I need the long side wall of a steel plinth that carries a 370 kg palletizing robot. It hangs under the deck and passes the load to the feet. Heights are from the floor: the deck's underside is at 123 mm, and the floor may be 5 mm uneven, which the wall must not touch. Lengthwise it runs from the inner face of the front wall to the point where the plinth's rear corner is cut off, 1,154 mm.

A flat steel bar with the two levelling feet lies against its inner face from 40 to 70 mm high. The feet's axes are 25 mm inboard of that face, and the deck's edge is 31 mm outboard of the axes. The feet's round plates are 60 mm across, so they reach 5 mm under the wall, and are up to 6.8 mm high there. In the worst stop one foot pushes up with 3.5 kN. Indoor, dusty, wiped down. We need 400 a year.

The wall is a load path, because the foot pushes up beside it and tries to bend it. It is a plain rectangle, laser cut from S235 plate, which welds to the deck, bar and front wall without special care.

Thickness comes from the foot. In 6 mm plate the lever to the middle of the wall is 28 mm, so 3.5 kN makes 98 N m. Taken by some 200 mm of wall, that is 98,000 / 1,200 = 82 MPa. In 3 mm plate the same sum gives about 310 MPa, above the steel's 235. At 6 mm the outer face also ends flush with the deck's edge.

The height is 115 mm, which leaves 8 mm over the floor, more than its 5 mm of unevenness. Over the feet's plates it leaves only 1.2 mm, so in levelling the feet are screwed out from there, never further in. The length is the given 1,154 mm. It needs no holes or folds, so the same piece serves left and right.

CAD program (CadQuery, mm):

```python
"""Side skirt, drawn lying flat: x runs along the wall from its middle, y up from its lower edge, which is 8 mm over the floor, and z inward from its outer face."""

import cadquery as cq

PLINTH_H = 130
DECK_T = 15
SKIRT_T = 6
PLINTH_FRONT = 580
PLINTH_SHOULDER = -580
SKIRT_H = PLINTH_H - DECK_T

length = PLINTH_FRONT - SKIRT_T - PLINTH_SHOULDER

result = cq.Workplane("XY").box(length, SKIRT_H, SKIRT_T, centered=(True, False, False))
```
